This part closes the service opening of a high vacuum valve and is taken off whenever the gate pack is changed. It sits on a flat flange of 300 x 104 mm with 8 mm corners. From the flange's centre, its mouth reaches 130 mm to each side and 21 mm up and down, and eight 9 mm holes stand at ±46 and ±138 mm across and ±41 mm in height. With the valve open, the pack stops 2.3 mm short of the flange's sealing plane. The inside ranges from 1e-7 mbar to 2 bar absolute, the body is baked at 150 °C, and the joint must seal again after each service. 600 are needed a year.

With the pack only 2.3 mm away, the inner face has to stay flat, so the cover is a plain 304 plate of 5.8 mm with the flange's outline and holes. The groove is milled into this part and not the flange, because the cover can be taken to a bench for cleaning.

- **Seal:** a 200 x 3.53 mm FKM O-ring, laid on a rounded rectangle of 282 x 56 mm with 20 mm corners. That path is 642 mm long and the ring 639 mm, so it needs almost no stretch.
- **Groove:** 4.6 mm wide and 2.7 mm deep. The squeeze is (3.53 − 2.7)/3.53 = 24% when the plates meet metal to metal, whatever the bolt torque.
- **Strength:** with 1 bar inside, a strip between the bolt rows, 82 mm apart, sees about 0.75 × 0.1 × 82²/3.1² = 52 MPa, even if the 3.1 mm left under the groove took the full moment.

The part in OpenSCAD (millimetres):

```openscad
// Bonnet cover.

$fn = 96;

BONNET_W = 300;
BONNET_H = 104;
BONNET_T = 5.8;
BONNET_R = 8;
BONNET_HOLES = [for (x = [-138, -46, 46, 138], z = [-41, 41]) [x, z]];
SEAL_W = 282;
SEAL_H = 56;
SEAL_R = 20;
SEAL_GROOVE = 4.6;
SEAL_DEPTH = 2.7;

eps = 0.01;

module rounded_rectangle(w, h, r) {
    offset(r = r)
        square([w - 2 * r, h - 2 * r], center = true);
}

module bonnet_plate() {
    linear_extrude(BONNET_T)
        difference() {
            rounded_rectangle(BONNET_W, BONNET_H, BONNET_R);
            for (p = BONNET_HOLES)
                translate(p) circle(4.5);
        }
}

module seal_groove() {
    translate([0, 0, BONNET_T - SEAL_DEPTH])
        linear_extrude(SEAL_DEPTH + eps)
            difference() {
                rounded_rectangle(SEAL_W + SEAL_GROOVE, SEAL_H + SEAL_GROOVE, SEAL_R + SEAL_GROOVE / 2);
                rounded_rectangle(SEAL_W - SEAL_GROOVE, SEAL_H - SEAL_GROOVE, SEAL_R - SEAL_GROOVE / 2);
            }
}

difference() {
    bonnet_plate();
    seal_groove();
}
```
